Each end of a hollow-fibre bioreactor needs a cap that spreads liquid over the open fibre ends; 300 a year. Zero is the shell's end, which is flush with the potted face. The shell is a clear polycarbonate tube, Ø58 outside, Ø54 inside. The fibres open within Ø49.9, and the ring outside that is solid potting. A line, 4.1 outside, joins on the axis. Pressure reaches 0.7 bar at 37 °C. Little liquid should stand in the cap, since cells settle there, and the operator must see trapped air. A side port's foot begins 23.5 back from the end. The whole is bonded and sterilised as one closed unit, used once, and turned end over end in service, so keep it light.

The cap must seal to polycarbonate and show air, so it is polycarbonate too, turned from bar: every surface is round, and 300 a year don't call for a mould. Turning leaves polycarbonate matt, which would hide the air, so the hollow's floor and the outside taper are then polished clear on the lathe.

A skirt, 10 long with a 58.1 bore, slips over the shell and leaves 0.05 for the bond. Only this bond seals, so the pressure can creep under the shoulder as far as Ø58. It pushes with 0.07 MPa × 2,642 mm² = 185 N, which over about 1,730 mm² of bond is 0.11 MPa. The skirt ends well short of the side port.

The hollow is Ø50, just over the fibres' 49.9, so none is covered, and the cap's shoulder seats on the potting and the shell's end. It is 2 deep, which holds only 3.9 mL.

Outside, the cap tapers to a Ø8 spigot. The thinnest place over the hollow is 3.3 mm, at its rim, where the pressure gives about 3 MPa. The spigot's 4.2 bore takes the line.

CAD program (build123d, mm):

```python
"""Bioreactor cap. z = 0 is the potted face of the fibres."""

from build123d import *

REACTOR_D = 58
HEADER_DEPTH = 2
PORT_BORE = 4.2


def outline(*corners):
    """A polygon whose corners are (x, y) or (x, y, radius)."""
    with BuildSketch() as sketch:
        Polygon(*[c[:2] for c in corners], align=None)
        for x, y, radius in (c for c in corners if len(c) == 3):
            fillet(sketch.vertices().sort_by_distance((x, y, 0))[0], radius)
    return sketch.sketch


def turned(*profile, axis=Axis.Z):
    """Revolves a profile of (radius, z) corners, or of (x, radius) corners about X."""
    revolve(Plane.XZ * outline(*profile), axis=axis)


r = REACTOR_D / 2 + 0.05
with BuildPart() as part:
    turned((r + 0.5, -10), (r + 3.5, -10), (r + 3.5, 4), (4, 9), (4, 21.5), (3.5, 22), (PORT_BORE / 2, 22), (PORT_BORE / 2, HEADER_DEPTH),
           (25, HEADER_DEPTH), (25, 0), (r, 0), (r, -9.5))

result = part.part
```
